Low-profile cards in the middle of a server get their air through this duct. It stands between two others on a carrier plate and is the grip for lifting the 265 g shroud.

Positions in mm from the plate's front edge (x), the centreline (y) and the plate's top (z):
- Lid z 42; keep ahead of x 128.
- Keepers cover y ±36.3 to ±40.3: low ones x 42.5 to 47, roof z 2.2; tall ones from stop faces x 80 to x 89.5, roof z 4.2.
- Plate windows x 113.4 to 117.4, y ±32.5 to ±37.5; ribs inside, outer faces y ±31.2, 2 high; a fingertip dish centred on x 114.5, y 0, 24 across and 0.8 deep.
- Side ducts' foot edges y ±53.5. Their tabs, 2 high, reach in to y ±49 at x 18.5 to 29.5; their front baffles reach y ±44 at x 6.
- Close the gap to the side ducts. Any duct must slide back 12 and lift off alone, by hand, under 30 N.
- 300 Pa, 85 °C, V-0, clear. 10,000 a year.

Removing the neighbours alone shapes this part most. A side duct sliding back 12 mm brings its baffle to x 18, so this mouth stands behind that, at x 27.5. Its own baffles reach y ±53, 0.5 mm short of the side ducts' feet. They are notched 2.5 mm high over the side ducts' tabs, which pass beneath and then lift clear behind. Above the side ducts' feet a slot stays open to their walls, so that the feet can rise through it: 2 mm wide at the bottom and 3.6 mm near the top. About an eighth of the gap is therefore not closed and leaks. To close it, each side duct must get a rib 1.5 mm thick on its wall beside this baffle, as high as the wall, standing on the foot and flush with the foot's edge, so that it rises with the foot. With 0.5° of draft on the rib's edge and on the baffle's, the slot shrinks to a play of 0.5 mm at the bottom and 1 mm near the top. The rib must not reach behind the baffle, or this duct could not slide back.

The roof stays almost level, 36 mm at the mouth and 35.5 mm at the outlet, so the air is hardly throttled. The duct is 68 mm wide over its walls at the plate.

Clear V0 polycarbonate, injection-moulded with 2 mm walls, gives the stiffness for a grip and the spring for a latch. Four tabs under the keepers carry the rest of the shroud, about 2.3 N, when it is lifted. Two 6 × 2 mm fingers drop barbs into the windows, and a bar between them lets one fingertip raise both. The duct is open underneath, so it draws straight off its core, and a step there forms the notches.

The part in FreeCAD (millimetres):

```python
"""Centre hood. Its baffles end beside the side hoods' flanges and are notched over their tabs, so each hood comes off alone."""

import FreeCAD as App
import Part
from FreeCAD import Vector
from math import radians, sin, tan

WALL = 2
DRAFT = 1.5
LEAN = tan(radians(DRAFT))
SHUT_DRAFT = 3  # where the mould's steel shuts on steel
END_LEAN = tan(radians(SHUT_DRAFT))  # of a hood's mouth and outlet
ROOT_R = 0.5
PLATE_W = 320
KEEPER_BACK = 17  # from a hood's outlet to the closed end of its tall keepers
SIDE_HALF, CENTRE_HALF, SIDE_HOOD_Y = 47, 34, 102
SIDE_HOOD = dict(lug=18.5)
CENTRE_HOOD = dict(half=CENTRE_HALF, mouth=27.5, outlet=95, lug=42.5, roof=[(39, 36, 60), (51, 34.5, 60), (70, 35.5, 120)])
ROOF_R = 4
RAIL_H = 4
RAIL_W, RAIL_AT, RAIL_NOSE, RAIL_SLOPE = 1.2, 2.8, 3, tan(radians(15))
FINGER_L, PAD_L, PAD_H = 27, 7.5, 3
FLANGE_W, TAB_W, FINGER_W, LEAD_IN = 1.5, 4.5, 6, 0.6
LOW_TAB_L = CENTRE_HOOD["mouth"] + WALL - SIDE_HOOD["lug"]  # a side hood's tab plugs the notch in the centre hood's baffle
BARB_AT = 22
BARB_L = 3
BARB_W = 3
BARB_H = 1.8
HEEL_L, HEEL_H = 2, 0.5  # drawn into the plate: the sprung fingers press the rails up against the keepers
BAR_GAP, BAR_BEVEL = 0.5, 3
BAFFLE_GAP = 0.5  # to a side hood's flange and tab, and under a roof's level
CENTRE_BAFFLE_Y = SIDE_HOOD_Y - SIDE_HALF - FLANGE_W - BAFFLE_GAP
NOTCH_Y, NOTCH_H = CENTRE_BAFFLE_Y - TAB_W, WALL + BAFFLE_GAP


def rounded_face(corners, across=Vector(1, 0, 0)):
    """An upright face through corners (x, z) or (x, z, radius), with x measured along across."""
    points = [across * corner[0] + Vector(0, 0, corner[1]) for corner in corners]
    bends = []
    for i, corner in enumerate(corners):
        point = points[i]
        radius = corner[2] if len(corner) > 2 else 0
        if not radius:
            bends.append([point])
            continue
        to_last = (points[i - 1] - point).normalize()
        to_next = (points[(i + 1) % len(points)] - point).normalize()
        half_angle = to_last.getAngle(to_next) / 2
        setback = radius / tan(half_angle)
        middle = (to_last + to_next).normalize() * (radius / sin(half_angle) - radius)
        bends.append([point + to_last * setback, point + middle, point + to_next * setback])

    edges = []
    for i, bend in enumerate(bends):
        edges.append(Part.LineSegment(bends[i - 1][-1], bend[0]).toShape())
        if len(bend) == 3:
            edges.append(Part.Arc(*bend).toShape())
    return Part.Face(Part.Wire(edges))


def prism(face, start, end):
    """A body from y = start to y = end, with a face drawn at y = 0 as its side view."""
    return face.translated(Vector(0, start, 0)).extrude(Vector(0, end - start, 0))


def tunnel(hood, inset=0):
    """A hood's outer body, or with inset the room in it, running on past both ends and under the feet."""
    roof, half = hood["roof"], hood["half"] - inset
    front, back, low, high = hood["mouth"] - 10, hood["outlet"] + 10, -10, 50
    profile = rounded_face([(back, roof[-1][1], 0), *reversed(roof), (front, roof[0][1], 0), (front, low, 0), (back, low, 0)])
    if inset:
        profile = profile.makeOffset2D(-inset)
    section = rounded_face(
        [(LEAN * low - half, low), (half - LEAN * low, low), (half - LEAN * high, high), (LEAN * high - half, high)],
        Vector(0, 1, 0),
    ).extrude(Vector(2 * back, 0, 0))
    body = prism(profile, -half - 5, half + 5).common(section)
    edges = [e for e in body.Edges if e.BoundBox.ZMin > 0 and e.BoundBox.XLength > 0.01]
    return body.makeFillet(ROOF_R - inset, edges)


def side_outline(hood, top):
    """A hood's foot and its drafted ends, up to the height top."""
    mouth, outlet = hood["mouth"], hood["outlet"]
    return [(mouth, 0), (outlet, 0), (outlet - END_LEAN * top, top), (mouth - END_LEAN * top, top)]


def fittings(hood):
    """The two tabs, the rail and the latch finger on a hood's +Y flange, and that half of the bar."""
    outlet, flange_y = hood["outlet"], hood["half"] + FLANGE_W
    tab, barb, tip = outlet - KEEPER_BACK + WALL, outlet + BARB_AT, outlet + FINGER_L
    finger_y, pad = hood["half"] + FINGER_W / 2 - WALL, tip - PAD_L

    tabs = []
    for start, end in ((hood["lug"], hood["lug"] + LOW_TAB_L), (tab, outlet - 1)):
        outline = rounded_face([(start, 0), (end, 0), (end, WALL), (start + LEAD_IN, WALL), (start, WALL - LEAD_IN)])
        tabs.append(prism(outline, flange_y, flange_y + TAB_W))

    nose, rail_y = tab + 1.5, flange_y + RAIL_AT
    rail = prism(
        rounded_face([
            (nose - 0.3, WALL),
            (outlet - 2, WALL),
            (outlet - 2.5, RAIL_H),
            (nose + (RAIL_H - RAIL_NOSE) / RAIL_SLOPE, RAIL_H),
            (nose, RAIL_NOSE),
        ]),
        rail_y - RAIL_W / 2,
        rail_y + RAIL_W / 2,
    )
    rail_foot = App.BoundBox(
        nose - 0.5, rail_y - RAIL_W, WALL - 0.1, outlet - 1.5, rail_y + RAIL_W, WALL + 0.1
    )
    part = tabs[0].multiFuse([tabs[1], rail])
    part = part.makeFillet(ROOT_R, [e for e in part.Edges if rail_foot.isInside(e.CenterOfMass)])

    # Finger with its barb and heel
    finger = prism(
        rounded_face([(outlet - 3, 0, 0), (tip, 0, 0), (tip, PAD_H, 0.5), (pad, PAD_H, 0), (pad - 2, WALL, 1), (outlet - 3, WALL, 0)]),
        finger_y - FINGER_W / 2,
        finger_y + FINGER_W / 2,
    )
    hook = [(barb - BARB_L, 0, 0), (barb - 1, -BARB_H, 0.5), (barb, -BARB_H, 0), (barb, 0, 0.3)]
    heel = [(tip - HEEL_L, 0, 0), (tip - HEEL_L + HEEL_H, -HEEL_H, 0), (tip - HEEL_H, -HEEL_H, 0), (tip, 0, 0)]
    catch = prism(
        rounded_face([*hook, *heel, (barb, WALL / 2, 0)]),
        finger_y - BARB_W / 2,
        finger_y + BARB_W / 2,
    )

    # Bar, bevelled under its front edge for a finger tip
    bar = prism(
        rounded_face([(pad, WALL, 0), (pad + BAR_BEVEL, BAR_GAP, 0), (tip, BAR_GAP, 0), (tip, PAD_H, 0.5), (pad, PAD_H, 0)]),
        0,
        hood["half"],
    )
    return part.fuse(finger).fuse(catch).fuse(bar).removeSplitter()


def mouth_slab(hood, half_outline):
    """A wall behind a hood's mouth, leaning with it, from the +Y half of its outline as (y, z, corner radius)."""
    back, front, top = hood["mouth"] + WALL, hood["mouth"] - 10, hood["roof"][0][1]
    leaning = prism(
        rounded_face([(front, -1), (back + END_LEAN, -1), (back - END_LEAN * top, top), (front, top)]),
        -PLATE_W / 2,
        PLATE_W / 2,
    )
    outline = rounded_face(
        half_outline + [(-y, z, radius) for y, z, radius in reversed(half_outline)], Vector(0, 1, 0)
    )
    return outline.translated(Vector(back - 3 * WALL, 0, 0)).extrude(Vector(4 * WALL, 0, 0)).common(leaning)


hood = CENTRE_HOOD
half, mouth, outlet = hood["half"], hood["mouth"], hood["outlet"]
baffle_foot = [(NOTCH_Y, 0, 0), (NOTCH_Y + END_LEAN * NOTCH_H, NOTCH_H, 0), (CENTRE_BAFFLE_Y, NOTCH_H, 0)]

one_side = fittings(hood)
(tip, low, _), top = baffle_foot[-1], hood["roof"][0][1] - BAFFLE_GAP

# All that lies between the hood's ends and over its feet
envelope = prism(rounded_face(side_outline(hood, hood["roof"][0][1] + 1)), -PLATE_W / 2, PLATE_W / 2)

part = tunnel(hood).fuse(mouth_slab(hood, [*baffle_foot, (tip - LEAN * (top - low), top, WALL)]))
edges = [
    e
    for e in part.Edges
    if mouth - WALL < e.CenterOfMass.x < mouth + WALL
    and abs(e.CenterOfMass.y) < half + 1
    and e.BoundBox.ZLength > 1
]
part = part.makeFillet(ROOT_R, edges).common(envelope)

# Foot flanges, blended into the walls
flanges = prism(rounded_face(side_outline(hood, WALL)), -half - FLANGE_W, half + FLANGE_W)
part = part.fuse(flanges).removeSplitter()
edges = [
    e
    for e in part.Edges
    if abs(e.CenterOfMass.z - WALL) < 0.01
    and abs(e.CenterOfMass.y) < half
    and e.BoundBox.YLength < 0.01
    and e.BoundBox.ZLength < 0.01
]
part = part.makeFillet(ROOT_R, edges).cut(tunnel(hood, WALL))
part = part.fuse(one_side).fuse(one_side.mirror(Vector(0, 0, 0), Vector(0, 1, 0))).removeSplitter()

# Fingers blended into the walls' ends
edges = [
    e
    for e in part.Edges
    if abs(e.CenterOfMass.z - WALL) < 0.01
    and outlet - 0.5 < e.CenterOfMass.x < outlet
    and e.BoundBox.XLength < 0.01
    and e.BoundBox.ZLength < 0.01
]
part = part.makeFillet(1, edges)

result = part
Part.show(result)
```
